This swinging arm carries the left wheel, motor and gears of a floor robot through dust and damp, 2,000 a year. From the wheel's axle and middle plane, it holds two 13 x 5 mm bearings 2.5 and 11 mm inboard; a motor with a 27.7 mm can on the pivot, 64.4 ahead and 9.0 up, its face 11.5 inboard; 3 mm pins 45.6 ahead and 3.8 down, and 24.6 ahead and 5.2 up, for 37 mm gears; and a 41.8 mm gear on the axle, 25.5 inboard, with 52 N on its teeth at peak. The pivot turns in a 32.3 mm saddle 14.5 outboard; a spring pulls back with 19 N, 28 above the pivot and 26.2 inboard; the arm drops 24 degrees from a ceiling 28.5 above the axle, and near the end must push a switch lever 58 ahead, 32 to 35 up and 19 inboard. Spring and lever lie above that ceiling. A slot in it, 5.2 mm wide and from 69.9 to 49.2 ahead, lets the spring's horn through, and its rear end stops the drop; its first 3.5 mm reach out to 15.9 inboard, so that the switch's wing passes when the ceiling is put on. A cover meets the arm 28.2 inboard, shuts the gears in and carries the pivot's inboard end. Three 2.2 mm tapping screws hold it: 46 ahead and 20 up, 22 ahead and 17.5 down, and 73.4 ahead and 15.3 up.

All shafts are parallel, so I mould the arm along them in one piece, and one tool fixes every centre distance. Glass-filled nylon keeps those centres under load. The axle's gear overhangs the bearings: 52 x 23 / 8.5 = 140 N on the inboard seat, or 2.2 MPa over 13 x 5 mm.

The case is a tray 14.7 mm deep with 2 mm walls, drawn tightly round the gears with about 1 mm of air. The motor sits in a sleeve on the pivot, and the sleeve's end is the 32 mm journal, so the motor's weight does not swing.

A horn 4 mm thick takes the spring. A wing on it reaches across to the switch lever, and a pad on the rim meets the ceiling. All three grow from the rim in the mould's direction and need no slide. The gear pins press into blind holes, which keep dirt out.

CAD program (FreeCAD, mm):

```python
"""Left gear case. The swinging arm: it pivots about its motor.

The origin lies on the floor, midway between the robot's two wheels; x runs outboard, y back and z up.
The wheel's axle is at y = 0, z = 35, and its middle plane at x = 125.
"""

import math
import FreeCAD as App
import Part
from FreeCAD import Vector

DRAFT = 0.6  # degrees, on every moulded wall
FINE_PILOT = 1.7
FINE_BOSS = 5
MODULE = 0.8
PINION_TEETH = 12
GEAR_TEETH = 45
WHEEL_TEETH = 51
WHEEL_R = 35
ARM = 65
ARM_RISE = 8
CASE_X = 113.5
CASE_FLOOR_X = 111.5
CASE_RIM_X = 96.8
ROOF_Z = 63.5
JOURNALS = (5, 16)  # radii of the arm's pivot, inboard and outboard
HORN_W = 10
SPRING_Z = 72
WING_X = 108.5
WING_T = 2.5
WING_Z = 67
BEARING = (6, 13, 5)  # 686
WHEEL_MOTOR_SCREW_R = 8.5
CASE_PIN_L = 18
CASE_PIN_X = (98, 94.3)
END_PLAY = 0.2


def toward(point, distance, degrees):
    return point[0] + distance * math.cos(math.radians(degrees)), point[1] + distance * math.sin(math.radians(degrees))


def heading(a, b):
    return math.degrees(math.atan2(b[1] - a[1], b[0] - a[0]))


def centres(teeth):
    return MODULE * (PINION_TEETH + teeth) / 2


# points are (y, z)
AXLE = (0, WHEEL_R)
PIVOT = toward(AXLE, ARM, 180 - ARM_RISE)
SECOND = toward(AXLE, centres(WHEEL_TEETH), 168)
FIRST = toward(PIVOT, centres(GEAR_TEETH), heading(PIVOT, SECOND) - math.degrees(math.acos(math.dist(PIVOT, SECOND) / 2 / centres(GEAR_TEETH))))
CASE_SCREWS = [(-46, 55), (-22, 17.5), toward(PIVOT, 11, heading(FIRST, PIVOT))]


def rect(x, more, u0, u1, v0, v1, r=0.0):
    """A rectangle's wire at x, grown by more on every side."""
    if r:
        corners = [(u0 + r, v0 + r), (u1 - r, v0 + r), (u1 - r, v1 - r), (u0 + r, v1 - r)]
        return hull(x, more, [(c, r) for c in corners])
    u0, u1, v0, v1 = u0 - more, u1 + more, v0 - more, v1 + more
    return Part.makePolygon([Vector(x, u0, v0), Vector(x, u1, v0), Vector(x, u1, v1), Vector(x, u0, v1), Vector(x, u0, v0)])


def hull(x, more, circles):
    """The outline drawn tight round circles (centre, radius), given anticlockwise."""
    circles = [(c, r + more) for c, r in circles]
    pairs = list(zip(circles, circles[1:] + circles[:1]))
    normals = [heading(a, b) - math.degrees(math.acos((ra - rb) / math.dist(a, b))) for (a, ra), (b, rb) in pairs]
    edges = []
    for k, ((a, ra), (b, rb)) in enumerate(pairs):
        start = normals[k - 1]
        sweep = (normals[k] - start) % 360
        p1, p2, p3 = [Vector(x, *toward(a, ra, start + sweep * t)) for t in (0, 0.5, 1)]
        edges.append(Part.Arc(p1, p2, p3).toShape())
        edges.append(Part.LineSegment(p3, Vector(x, *toward(b, rb, normals[k]))).toShape())
    return Part.Wire(edges)


def drafted(outline, a, b, *sizes):
    """A solid of the outline from a to b along x; it is true at a and narrows toward b."""
    shrink = abs(b - a) * math.tan(math.radians(DRAFT))
    return Part.makeLoft([outline(a, 0, *sizes), outline(b, -shrink, *sizes)], True, True)


def discs(d, places, a, b, draft=0.0):
    """Round solids from a to b along x; with draft they are true at a and narrow toward b."""
    length = abs(b - a)
    direction = Vector(1 if b > a else -1, 0, 0)
    if draft:
        tip = d / 2 - length * math.tan(math.radians(draft))
        return [Part.makeCone(d / 2, tip, length, Vector(a, *p), direction) for p in places]
    return [Part.makeCylinder(d / 2, length, Vector(a, *p), direction) for p in places]


def seat(d, places, mouth, land, end):
    """A short plain seat from land to end, behind a lead-in that has the draft."""
    return discs(d, places, land, mouth, -DRAFT) + discs(d, places, land, end)


AXLE_X = 97.3
AXLE_WHEEL = 27.7


def case_plan(x, more, wall):
    return hull(x, more + wall, [(AXLE, 21.9), (SECOND, 19.5), (PIVOT, 15.9), (FIRST, 19.5)])


def motor_screws(at, gear, radius):
    return [toward(at, radius, heading(at, gear) + a) for a in (90, -90)]


y, (_, outer) = PIVOT[0], JOURNALS
case = drafted(case_plan, CASE_RIM_X, CASE_X, 2)
horn = drafted(rect, CASE_RIM_X, CASE_RIM_X + 4, y - HORN_W / 2, y + HORN_W / 2, PIVOT[1], SPRING_Z + 4.5, 2)  # horn for the spring
case = case.fuse(horn).removeSplitter()
wing = drafted(rect, CASE_RIM_X, WING_X, y - HORN_W / 2, y - HORN_W / 2 + WING_T, WING_Z, SPRING_Z + 2.5)
case = case.fuse(wing).removeSplitter()
stop = drafted(rect, CASE_RIM_X, CASE_RIM_X + 8, SECOND[0] - 4, SECOND[0] + 4, ROOF_Z - 10, ROOF_Z, 1)  # upper stop
case = case.fuse(stop).removeSplitter()
case = case.cut(drafted(case_plan, CASE_RIM_X, CASE_FLOOR_X, 0))
case = case.cut(discs(3, [(y + 1, SPRING_Z)], CASE_RIM_X, CASE_RIM_X + 4))

# motor sleeve and outer journal
case = case.fuse(discs(2 * outer + 2.8, [PIVOT], CASE_X, 137.8, DRAFT)).removeSplitter()
case = case.fuse(discs(2 * outer, [PIVOT], 137.8, 141.5, DRAFT)).removeSplitter()
case = case.cut(discs(28.6, [PIVOT], 141.5, CASE_X, DRAFT))
case = case.cut(discs(10.1, [PIVOT], CASE_FLOOR_X, CASE_X))
case = case.cut(discs(2.7, motor_screws(PIVOT, FIRST, WHEEL_MOTOR_SCREW_R), CASE_FLOOR_X, CASE_X))

# two seats for 686 bearings
case = case.fuse(discs(18, [AXLE], CASE_X, AXLE_X + AXLE_WHEEL, DRAFT)).removeSplitter()
case = case.cut(discs(11, [AXLE], CASE_FLOOR_X, 125))
for x in (CASE_FLOOR_X, AXLE_X + AXLE_WHEEL - BEARING[2]):
    case = case.cut(discs(BEARING[1] - 0.03, [AXLE], x, x + BEARING[2]))

for at, x in ((FIRST, 110.7), (SECOND, 106.2)):
    case = case.fuse(discs(6.6, [at], CASE_FLOOR_X, x, DRAFT)).removeSplitter()
case = case.fuse(discs(7, [FIRST], CASE_X, 117.8, DRAFT)).removeSplitter()
for at, x in zip((FIRST, SECOND), CASE_PIN_X):
    case = case.cut(discs(2.97, [at], 106, x + CASE_PIN_L + END_PLAY))

case = case.fuse(discs(FINE_BOSS, CASE_SCREWS, CASE_FLOOR_X, CASE_RIM_X, DRAFT)).removeSplitter()
for tool in seat(FINE_PILOT, CASE_SCREWS, CASE_X, CASE_RIM_X + 5, CASE_RIM_X):
    case = case.cut(tool)

result = case.removeSplitter()
Part.show(result)
```
